- One of two lengthwise members under a mower deck. It stiffens the sheet below engine and alternator and keeps grass out of the belt drive.
- Datum, deck at a 30 mm cut: x forward, y from the centreline, z up from the ground.
- Cross ribs at both ends: facing sides at x −247 and x 172. Deck underside at z 122.
- Belt and pulleys reach y 47. The alternator's bolt washers begin at y 70, the engine's outer ones at y 87.
- A removable floor pan bears on the inner side at y 61. It has M6 threads at x −222 and x 147, both at z 81.
- Blade screws pass below, up to z 52.
- Load: engine and alternator, 20 kg together, with 3 g jolts.
- Needed: 1,200 a year.

Between the pulleys at y 47 and the alternator's washers at y 70 there is room for one straight plate. It stands at y 61 to 64, on the face where the pan bears, so the same plate stiffens the deck and walls in the belt.

It is flat S235, 3 mm, laser-cut and welded to deck and ribs. The length of 419 mm fits between the ribs. The lower edge is at z 65, which leaves 13 mm above the blade screws and makes the plate 57 mm deep. With 600 N in the middle of the span, shared by two plates, each sees 300 × 419 / 4 / 1,620 mm³ = 19 MPa.

Two 7 mm holes take the pan's M6 bolts and leave 0.5 mm each way for welding error. The plate is symmetrical through its thickness, so one blank serves both sides.

CAD program (build123d, mm):

```python
"""Belt wall. Runs from rib to rib between the feet of engine and alternator, and walls the belt in.
Drawn lying flat: x is the mower's x, y is its height above the ground, and z, from 0 to 3, is the plate's thickness."""

from build123d import *

DECK_TOP = 125
DECK_T = 3
DECK_UNDER = DECK_TOP - DECK_T
RIB_X = (-247, 172)
RIB_BOTTOM = 65
GUARD_BOLTS = [(-222, 81), (147, 81)]


def outline(*corners):
    """A polygon; a third number rounds that corner."""
    clockwise = sum(a[0] * b[1] - a[1] * b[0] for a, b in zip(corners, corners[1:] + corners[:1])) < 0
    with BuildSketch() as sketch:
        Polygon(*[c[:2] for c in corners[:: -1 if clockwise else 1]], align=None)
        for x, y, *radius in corners:
            if radius:
                fillet(sketch.vertices().sort_by_distance((x, y, 0))[0], radius[0])
    return sketch.sketch


with BuildPart() as wall:
    with BuildSketch():
        add(outline((RIB_X[0], RIB_BOTTOM), (RIB_X[1], RIB_BOTTOM), (RIB_X[1], DECK_UNDER), (RIB_X[0], DECK_UNDER)))
        with Locations(*GUARD_BOLTS):
            Circle(7 / 2, mode=Mode.SUBTRACT)
    extrude(amount=DECK_T)

result = wall.part
```
